This part carries the guide rail of a 3D printer's head axis and joins two side carriages. Sizes are in mm from the rail's centre line, its seat and mid-length. The rail hangs below the seat.

- Rail: 12 wide, 189 long; eight M3 screws at pitch 25, the first 85 left of middle, reach 6.5 above the seat. The sliding block clears the seat by 3.
- Side carriages: faces 190 apart, each with two M3 screws and two 2 mm dowels. Right end: screws 4.5 in front, 3 up, and 4.5 behind, 6.5 up; dowels 5 in front, 7 up, and 5 behind, 2.5 up. Left end: front and behind swapped.
- A stop pin enters from the front, 4.75 up, ending 3.5 before the centre line. Halt its 4.4 collar at ±76 against 125 N; its buffer is 5 across.
- Room: 11 up, 8.5 in front.
- Load: 0.5 kg moving, 3.5 N m twist.
- 3,000 a year.

The rail is only as straight as its seat, so I mill this from 6061-T6 flat bar and cut the seat, its shoulder and the rail's M3 threads in one set-up. The shoulder runs along the front edge, 1.5 mm wide and 2.5 mm high, which leaves 0.5 mm above the block.

The body is 15 mm wide and 9.5 mm thick. With 5 N at mid-span it sags 5 × 190³ / (48 × 69,000 × 970) = 0.01 mm.

The stop pin gets a closed slot in the front edge. Its length is 152 + 4.4 = 156.4 mm. At 6.5 mm wide it clears the buffer by 0.75 mm a side, and at 4.5 mm deep it clears the pin's tip by 0.5 mm. That leaves 1.5 mm of metal above and below the slot, and 1.5 mm to the rail's screw holes.

The dowel holes are 11 mm apart. If one end takes all the twist, each dowel carries 3,500 / 11 = 320 N, and the screws only clamp. The finished beam is tumbled and anodised.

CAD program (build123d, mm):

```python
"""Beam. From the middle of the rail's seat, x runs to the front, y down toward the rail and z to the right."""

import math
from build123d import *

PITCH = {2: 0.4, 3: 0.5, 4: 0.7}
LOW = (Align.CENTER, Align.MIN)
BEAM_L, BEAM_W = 190, 15
BEAM_T = 9.5
RAIL_SHOULDER = 2.5
HOLE_PITCH, HOLE_COUNT, FIRST_HOLE = 25, 8, 10
HOLES = [FIRST_HOLE + k * HOLE_PITCH - BEAM_L / 2 for k in range(HOLE_COUNT)]
MOUTH_D = 3.3  # the left hole is wider at its mouth
MOUTH_DEPTH = 1
END_SCREWS, END_THREAD, END_DRILL = [(4.5, 1.75), (-4.5, -1.75)], 7, 8.5
END_DOWELS, DOWEL_D, DOWEL_DEPTH = [(5, -2.25), (-5, 2.25)], 2, 5
STROKE, STOP_Y, SLOT_W, SLOT_DEPTH = 152, -BEAM_T / 2, 6.5, 4.5
COLLAR_D = 4.4
SLOT_L = STROKE + COLLAR_D
RAIL_W = 12
LEAD_IN = 0.3


def drill_point(d):
    """Height of the 118 degree cone at the floor of a drilled hole."""
    return d / 2 / math.tan(math.radians(59))


def tapped_hole(size, thread, drilled, point=True):
    """A blind tapped hole that runs down from z = 0."""
    core = size - PITCH[size]
    with BuildPart() as hole:
        with BuildSketch(Plane.XZ):
            Polygon((0, 0), (0, -drilled - point * drill_point(core)), (core / 2, -drilled), (core / 2, -thread), (size / 2, -thread), (size / 2, 0), align=None)
        revolve(axis=Axis.Z)
    return hole.part


with BuildPart() as beam:
    with BuildSketch():
        with Locations((0, -BEAM_T)):
            Rectangle(BEAM_W, BEAM_T, align=LOW)
        with Locations(((RAIL_W + BEAM_W) / 4, 0)):  # datum shoulder for the rail
            Rectangle((BEAM_W - RAIL_W) / 2, RAIL_SHOULDER, align=LOW)
    extrude(amount=BEAM_L / 2, both=True)
    with Locations(Plane.XZ.offset(BEAM_T)):
        with Locations(*[(0, z) for z in HOLES]):
            Hole(3 / 2)
        with Locations((0, HOLES[0])):
            Hole(MOUTH_D / 2, MOUTH_DEPTH)
    with BuildSketch(Plane.YZ.offset(BEAM_W / 2)):  # the stop pin's slot
        with Locations((STOP_Y, 0)):
            SlotOverall(SLOT_L, SLOT_W, rotation=90)
    extrude(amount=-SLOT_DEPTH, mode=Mode.SUBTRACT)
    for way in (1, -1):
        with Locations(Plane((0, -BEAM_T / 2, way * BEAM_L / 2), x_dir=(way, 0, 0), z_dir=(0, 0, way))):
            with Locations(*END_SCREWS):
                add(tapped_hole(3, END_THREAD, END_DRILL), mode=Mode.SUBTRACT)
            with Locations(*END_DOWELS):
                CounterSinkHole(DOWEL_D / 2, DOWEL_D / 2 + LEAD_IN, DOWEL_DEPTH, 90)

result = beam.part
```
